The propeller guard of a small quadcopter needs steadying on its left and right sides against light knocks and vibration. Along x from the aircraft's centre line, with heights from the floor, the brace starts in a tunnel in the body, 7.5 mm wide, roofed at 71.5 mm and reaching from the body's side at x = 40.9 mm in to 31.2 mm, where a 1.2 mm screw comes down at x = 35.2 mm, and it ends under two bosses of the guard at (136.2, ±68.8) mm. Those bosses are 4.8 mm across, end at 72.1 mm, and carry a 3 mm spigot down to 70.3 mm that takes a 1.6 mm screw from below. The guard's spoke over each boss slopes down outward, and is at 71.7 mm when it is 2.9 mm past the boss's centre. Propellers turn underneath, with blades up to 61 mm high; on the right-hand brace the one toward -y turns clockwise, which the brace must show, and we build 40,000 of these a year for outdoor use.

Two guard points and one body point make a Y. I mould it in PA6-GF30, which is stiff and light enough to hang this far out.

The stem is 7.2 mm wide and runs from 66.8 to 70 mm, so it clears the blades by more than 5 mm. It forks at about 116 mm into two branches that taper to 3.8 mm. The stem is cored from below and the branches are slotted through, which leaves bars of 1.3 mm and little to sink or weigh.

At each tip a 5.8 mm cup takes the guard's spigot, so the spigot locates the joint and the screw only holds it. The sloping spoke sets the cup's height: a rim at 71.8 mm clears the boss by 0.3 mm, but its outer edge runs 0.12 mm into the spoke, which keeps the spigot from seating squarely. So the rim is at 71.4 mm, 0.28 mm clear of the spoke and 0.7 mm short of the boss. The floor is at 70.3 mm, where the spigot ends, and the cup still holds 1.1 mm of it. At the other end a tongue slides into the tunnel up to a collar.

A small raised ring underneath marks the side with the clockwise motor.

The part in CadQuery (millimetres):

```python
"""Side strut."""

from math import cos, radians, sin, tan
import cadquery as cq

MOTOR_AT = 76  # each motor's distance from both centre planes
DRAFT = 0.6
TINY, SMALL, LARGE = 1.2, 1.6, 2  # thread-forming screws
PILOT = {TINY: 1, SMALL: 1.3, LARGE: 1.6}
CLEAR = {TINY: 1.5, SMALL: 1.9, LARGE: 2.4}
HEAD_ROOM = {SMALL: 3.4, LARGE: 4.2}
WAIST_LOW = 68.5
ARM_ROOF = 1.4
RAIL_EDGE = 0.5
SPOKE_TURN = 6.8
BRACE_R, BRACE_D, BRACE_Z = 60.6, 5.8, 71.4  # the strut's cup under a spoke, low enough to clear the spoke's slope
BRACE_SPIGOT = (3.2, 1.1)  # the cup's bore: across at its floor, and deep
BRACE_AT = (MOTOR_AT + BRACE_R * cos(radians(SPOKE_TURN)), MOTOR_AT - BRACE_R * sin(radians(SPOKE_TURN)))
STRUT_LOW, STRUT_TOP, STRUT_WIDE = 66.8, 70, 7.2
STRUT_ROOT, STRUT_COLLAR = 41.1, (2.4, 8.4)
STRUT_FORK, STRUT_FORK_BEND, STRUT_BACK, STRUT_BACK_BEND = 116, 20, 123.6, 55
STRUT_TIP, STRUT_SLOT, STRUT_BAR = 3.8, (18.3, 58.5), 1.3
TONGUE_END = 31.8
TONGUE_TOP = 71.5
STRUT_SCREW_X = 35.2
BRACE_SEAT = 68.7
STRUT_RING = (4.2, 2.6)
STRUT_RING_AT = (121, -9)
RING_HIGH = 0.5


def slope(angle):
    return tan(radians(angle))


def bent(points, z):
    """A flat figure at height z through (x, y) corners and (x, y, radius) bends."""
    face = cq.Face.makeFromWires(cq.Wire.makePolygon([cq.Vector(p[0], p[1], z) for p in points], close=True))
    for x, y, radius in (p for p in points if len(p) == 3):
        corner = min(face.Vertices(), key=lambda v: (v.Center() - cq.Vector(x, y, z)).Length)
        face = face.fillet2D(radius, [corner])
    return cq.Workplane("XY").add(face.outerWire()).toPending()


def pin(at, d, foot, tip, angle=DRAFT):
    """A drafted round boss or core pin: d across at z = tip, thicker toward z = foot."""
    big = d / 2 + abs(tip - foot) * slope(angle)
    low_r, high_r = (big, d / 2) if tip > foot else (d / 2, big)
    return cq.Workplane(obj=cq.Solid.makeCone(low_r, high_r, abs(tip - foot), cq.Vector(*at, min(foot, tip))))


def rod(at, d, low, high):
    return cq.Workplane("XY", origin=(*at, low)).circle(d / 2).extrude(high - low)


def rounded_block(x, length, width, low, high):
    """A block from x onward, centred on y = 0, with rounded upright edges."""
    return (
        cq.Workplane("XY", origin=(x, 0, low))
        .box(length, width, high - low, centered=(False, True, False))
        .edges("|Z")
        .fillet(0.6)
    )


def hand_ring(at, size, face):
    """The raised ring that stands for clockwise, under a face at that height."""
    return (
        cq.Workplane("XY", origin=(*at, face - RING_HIGH))
        .circle(size[0] / 2)
        .circle(size[1] / 2)
        .extrude(RING_HIGH)
    )


def strut_edges(y):
    """Inner and outer x of a branch at y."""
    x, top = BRACE_AT
    return (
        STRUT_FORK + (x - STRUT_TIP / 2 - STRUT_FORK) * (y - STRUT_WIDE / 2) / (top - STRUT_WIDE / 2),
        STRUT_BACK + (x + STRUT_TIP / 2 - STRUT_BACK) * y / top,
    )


def make_side_strut():
    x, y = BRACE_AT
    half = [
        (STRUT_ROOT, STRUT_WIDE / 2),
        (STRUT_FORK, STRUT_WIDE / 2, STRUT_FORK_BEND),
        (x - STRUT_TIP / 2, y),
        (x + STRUT_TIP / 2, y),
    ]
    outline = half + [(STRUT_BACK, 0, STRUT_BACK_BEND)] + [(u, -v, *r) for u, v, *r in reversed(half)]
    slot = [
        (strut_edges(v)[k] + STRUT_BAR * (1 - 2 * k), v, r)
        for k, v, r in ((0, STRUT_SLOT[0], 1.2), (0, STRUT_SLOT[1], 0.6), (1, STRUT_SLOT[1], 0.6), (1, STRUT_SLOT[0], 1.2))
    ]

    strut = (
        bent(outline, STRUT_LOW)
        .extrude(STRUT_TOP - STRUT_LOW)
        .faces(">Z")
        .edges()
        .filter(lambda e: e.Length() > STRUT_WIDE + 1)
        .fillet(RAIL_EDGE)
    )
    window = bent(slot, STRUT_LOW).extrude(STRUT_TOP - STRUT_LOW)
    strut = strut.cut(window).cut(window.mirror("XZ"))

    # cored from below
    core_high = STRUT_TOP - STRUT_LOW - ARM_ROOF
    core_limit = cq.Workplane("XY", origin=(STRUT_ROOT + 4, 0, STRUT_LOW)).box(
        100, 2 * (STRUT_SLOT[0] - STRUT_BAR), core_high, centered=(False, True, False)
    )
    core = bent(outline, STRUT_LOW).offset2D(-STRUT_BAR).extrude(core_high).intersect(core_limit)
    strut = strut.cut(core).union(hand_ring(STRUT_RING_AT, STRUT_RING, STRUT_TOP - ARM_ROOF))

    strut = (
        strut.union(rounded_block(STRUT_ROOT, *STRUT_COLLAR, STRUT_LOW, TONGUE_TOP))
        .union(rounded_block(TONGUE_END, STRUT_ROOT + 1.5 - TONGUE_END, STRUT_WIDE, WAIST_LOW, TONGUE_TOP))
        .cut(rod((STRUT_SCREW_X, 0), PILOT[TINY], WAIST_LOW, TONGUE_TOP))
    )

    for at in ((x, y), (x, -y)):
        strut = (
            strut.union(pin(at, BRACE_D, WAIST_LOW, BRACE_Z))
            .union(rod(at, BRACE_D - 0.05, STRUT_LOW, WAIST_LOW))
            .cut(pin(at, BRACE_SPIGOT[0], BRACE_Z, BRACE_Z - BRACE_SPIGOT[1], 3))
            .cut(rod(at, HEAD_ROOM[SMALL], STRUT_LOW, BRACE_SEAT))
            .cut(rod(at, CLEAR[SMALL], STRUT_LOW, BRACE_Z))
        )
    return strut


result = make_side_strut()
```
